We need the hand-opened lid over the dust bin of a round floor robot. Origin is the body's axis at the tray the lid closes on; x runs forward, z up.

- The surrounding ring is 5.5 high. In front, a moving bumper can come in to about radius 153.
- A fixed control panel stands in the lid's area: 105 wide, from x = 3.5 forward to the rim, with rear corners of radius 33.5.
- Open cradles 2.1 wide lie at x = 125, z = 2, between 43 and 52.4 each side of the middle. Ribs under the panel hold the hinge pins down in them.
- A 10 x 2 magnet sits in the tray at x = -140, its face 1 below the surface.
- Fingers reach the rear edge.
- The dust bin's cover stands 1.5 above the tray, from x = -110 to -2 and out to radius 145.

The lid opens 95 degrees. Pockets in the tray take what swings below the hinge, and a wall there stops it. Someone may then push its far edge with 8 N. It is seen from above in every photo. 60,000 a year.

The panel cuts the lid into a U, so the whole push on the open lid passes through two narrow prongs beside it. I mould it in ABS, which gives a good visible face straight from the tool if the ribs behind it are thin enough.

The disc has a radius of 151, about 2 inside the bumper's closest approach. It is 4.5 deep, with a 2.5 skin and a 1.8 rim. The opening leaves 0.5 to the panel.

A push of 8 N at some 276 from the hinge is 1.1 N m in each prong. Lengthwise ribs, 2 deep and 1.5 wide, stiffen them. Just behind the hinge the section modulus is about 58 mm³, so the stress is near 19 MPa, which ABS bears.

A solid block across each prong holds a 1.97 bore that grips a 2 mm steel pin; the pin's free end lies in the cradle. A 10.1 seat at x = -140 takes the second magnet. A notch 26 wide under the rear edge gives the fingertips a hold.

Sink marks on the top face set the width of the ribs and hinge blocks: behind a visible ABS face a rib should keep to about 60% of the skin, which is 1.5. Ribs of 1.8 would be 72% and would show, though they would lower the stress to 17 MPa. The blocks are 5 along x. The bore runs right through them, so each cools as two walls of 1.5; a block of 6 would have walls of 2, or 80%.

CAD program (CadQuery, mm):

```python
"""Lid, shut. Here z is measured from the floor: the tray, the brief's z = 0, lies at z = 78.5."""

from math import radians, tan
import cadquery as cq

WALL, THIN = 2.5, 1.8
DRAFT, RIB_DRAFT = 1, 0.6
PIN_SEAT = 1.97
MAGNET_D, MAGNET_T = 10, 2
TRAY_Z = 78.5
LID_R, LID_Z, LID_EDGE = 151, 83, 1.5
HINGE_X = 125
HINGE_Z = LID_Z - WALL
LID_MAGNET_X = -140
TRIM_HALF = 46
TRIM_X = 10
TRIM_R = 27
BEVEL_W = 6.5


def turned(profile, x=0):
    """A solid of revolution about a vertical axis at x through (radius, z) points, closed along the axis."""
    points = [(0, profile[0][1]), *profile, (0, profile[-1][1])]
    return cq.Workplane("XZ", origin=(x, 0, 0)).polyline(points).close().revolve(360, (0, 0), (0, 1))


def panel_outline(grow):
    """The fixed panel's outline, drawn BEVEL_W inside its edge and widened by grow."""
    x0, x1 = TRIM_X - grow, 220 - 3 * grow
    outline = cq.Sketch().rect(x1 - x0, 2 * (TRIM_HALF + grow)).vertices().fillet(TRIM_R + grow)
    return cq.Workplane("XY", origin=((x0 + x1) / 2, 0, TRAY_Z)).placeSketch(outline)


lid = turned([(LID_R, TRAY_Z), (LID_R - 0.05, LID_Z - LID_EDGE), (LID_R - LID_EDGE, LID_Z)])
lid = lid.cut(turned([(LID_R - THIN, TRAY_Z), (LID_R - THIN - 0.1, HINGE_Z)]))

# Knuckles, magnet seat, and ribs that bear a push on the open lid until the robot tips, at 8 N
edge = TRIM_HALF + BEVEL_W
depth = HINGE_Z - TRAY_Z
underside = cq.Workplane("XY", origin=(0, 0, HINGE_Z))
within = underside.circle(LID_R - 1).extrude(-depth)

# The ribs, and the walls beside the hinge's bore, are 1.5: 60% of the skin, so that no sink marks show
along = [edge + 0.4 + 0.75, *[edge + 4.3 * k + 0.75 for k in range(1, 7)]]
ribs = (
    underside.pushPoints([((20 + LID_R) / 2, side * y) for y in along for side in (1, -1)])
    .rect(LID_R - 20, 1.5)
    .extrude(-depth - 1, taper=DRAFT)
)
knuckles = (
    underside.pushPoints([(HINGE_X, side * (edge + LID_R) / 2) for side in (1, -1)])
    .rect(5, LID_R - edge)
    .extrude(-depth - 1, taper=DRAFT)
)
across = (
    underside.pushPoints([(x, 0) for x in (20, 50, 80, 104)])
    .rect(1.2, 2 * LID_R)
    .extrude(-depth + 0.3, taper=DRAFT)
)
lid = lid.union(ribs.union(knuckles).intersect(within)).union(across.intersect(within))

seat_r = MAGNET_D / 2 + 1.3
magnet_r = MAGNET_D / 2 + 0.05
tip = HINGE_Z - MAGNET_T
lid = lid.union(turned([(seat_r, tip), (seat_r + MAGNET_T * tan(radians(RIB_DRAFT)), HINGE_Z)], LID_MAGNET_X))
lid = lid.cut(turned([(magnet_r + 0.3, tip), (magnet_r, tip + 0.3), (magnet_r, HINGE_Z)], LID_MAGNET_X))

lid = lid.cut(panel_outline(BEVEL_W + 0.5).extrude(LID_Z - TRAY_Z + 1, taper=RIB_DRAFT))

# finger grip
grip = 13 - depth * tan(radians(DRAFT))
lid = lid.cut(
    cq.Workplane("YZ", origin=(-LID_R - 1, 0, 0))
    .polyline([(-13, TRAY_Z), (13, TRAY_Z), (grip, HINGE_Z), (-grip, HINGE_Z)])
    .close()
    .extrude(4)
)

lid = lid.cut(cq.Workplane("XZ").center(HINGE_X, HINGE_Z).circle(PIN_SEAT / 2).extrude(LID_R, both=True))

result = lid
```
